Needed: 240 hollow shafts a year for a robot joint's motor. The shaft turns at up to 3,030 rpm and passes about 1 N m. A slowly turning harness tube, 16.7 mm across, runs through it without touching.

Positions count from the rear face of the front bearing, positive towards the gear:

- wave generator, bore 24 mm, pressed on, from 22.5 to 30
- seal lip for a 25 mm shaft, between 8 and 12
- front bearing, bore 25 mm, from 0 to 7
- rotor, bore 33 mm, bonded, from -1 to -23
- rear bearing, bore 25 mm, from -26 to -33; it takes 83 N of gear thrust
- brake disc, bore 24.06 mm, bonded, from -36.5 to -44.5
- encoder ring, bore 23 mm, bonded, from -44.5 to -47

Gear grease lies on one side of the seal.

At 3,030 rpm the seal's lip rubs at about 4 m/s, and it would wear a groove in a soft shaft. I take stainless steel 420, hardened to 50 HRC. The shaft is drilled through and turned from both ends, then its seats are ground after hardening.

The diameters fall from the rotor towards each end, so every part slides on from its own side, and all but the wave generator stop on a shoulder. The rotor's seat is 32.95 mm, with a 35 mm collar behind it. Both bearing seats are 25.01 mm. The nose is 24.03 mm, 0.03 tight for the wave generator. Brake disc and encoder ring have 24.02 and 22.96 mm, a little loose for the adhesive.

The bore is 20 mm, which leaves 1.65 mm round the harness tube. The thinnest wall is then 1.5 mm, under the encoder ring, where almost no torque passes. The shaft is 77 mm long.

The model, in FreeCAD:

```python
"""Large motor shaft. +z points to the gear; the rear face of the front bearing, from which the brief counts, lies at z = -4."""

import math

import FreeCAD as App
import Part
from FreeCAD import Vector

gear_top = 33
stack = 18
rotor = 33
shaft = 25
bore = 20
BEARING_W = 7
FRONT_BEARING_Z = -4
ROTOR_Z = -5
TUBE_BEARING_W, FLOAT = 4, 1  # the rear bearing alone locates the shaft; the tube's bearing slides in the wave generator, so far from its shoulder
BRAKE_H = 11
BRAKE_FLANGE = 2
BRAKE_GAP = 0.5
DISC_Z = -BRAKE_FLANGE - BRAKE_GAP  # the shaft's shoulder for the brake disc, from the motor housing's rear
RING_Z = -BRAKE_H - 4
stack_z = ROTOR_Z - 2 - stack  # the stator's seat
rear_bearing_z = stack_z - 5 - BEARING_W
rear_z = rear_bearing_z - 1
ring_z = rear_z + RING_Z
tube_bearing_z = gear_top - 1 - TUBE_BEARING_W
nose_z = tube_bearing_z - FLOAT - 1  # the shaft's front end


def chamfered(points):
    """The corners of an outline, with two in the place of each whose third number is negative."""
    out = []
    for before, p, after in zip(points[-1:] + points[:-1], points, points[1:] + points[:1]):
        cut = -p[2] if len(p) > 2 else 0
        out += [tuple(p[i] + (q[i] - p[i]) * cut / math.dist(p[:2], q[:2]) for i in (0, 1)) for q in (before, after)] if cut else [p]
    return out


def half_section(points):
    """The sketch of a round piece: (radius, z)."""
    corners = [Vector(r, 0, z) for r, z in chamfered(points)]
    return Part.Face(Part.makePolygon(corners + corners[:1]))


def turned(outline):
    return half_section(outline).revolve(Vector(0, 0, 0), Vector(0, 0, 1), 360)


def shaft_seats():
    """The ground seats, (diameter, from, to), of wave generator, seal and front bearing, rotor, rear bearing, brake hub and encoder ring."""
    return [(shaft - 0.97, nose_z - 8, nose_z), (shaft + 0.01, FRONT_BEARING_Z, nose_z - 8), (rotor - 0.05, stack_z - 2, ROTOR_Z),
            (shaft + 0.01, rear_z + DISC_Z, rear_bearing_z + BEARING_W), (shaft - 0.98, ring_z + 4.5, rear_z + DISC_Z), (shaft - 2.04, ring_z + 2, ring_z + 4.5)]


def motor_shaft():
    """The wave generator is pressed on, 0.03 tight; rotor, brake hub and encoder ring are bonded against their shoulders."""
    ((nose_d, nose_low, nose_high), (front_d, front_low, front_high), (rotor_d, rotor_low, rotor_high),
     (rear_d, rear_low, rear_high), (brake_d, brake_low, brake_high), (ring_d, ring_low, ring_high)) = shaft_seats()
    step, collar, lead = shaft / 2 + 1.5, rotor / 2 + 1, -0.25
    return [(bore / 2, nose_high), (nose_d / 2, nose_high, lead), (nose_d / 2, nose_low),
            (front_d / 2, front_high, lead), (front_d / 2, front_low), (step, front_low), (step, rotor_high),
            (rotor_d / 2, rotor_high, lead), (rotor_d / 2, rotor_low), (collar, rotor_low), (collar, rotor_low - 1.5),
            (step, rotor_low - 1.5), (step, rear_high), (rear_d / 2, rear_high), (rear_d / 2, rear_low, lead),
            (brake_d / 2, brake_high), (brake_d / 2, brake_low, lead),
            (ring_d / 2, ring_high), (ring_d / 2, ring_low, lead), (bore / 2, ring_low)]


result = turned(motor_shaft())
Part.show(result)
```
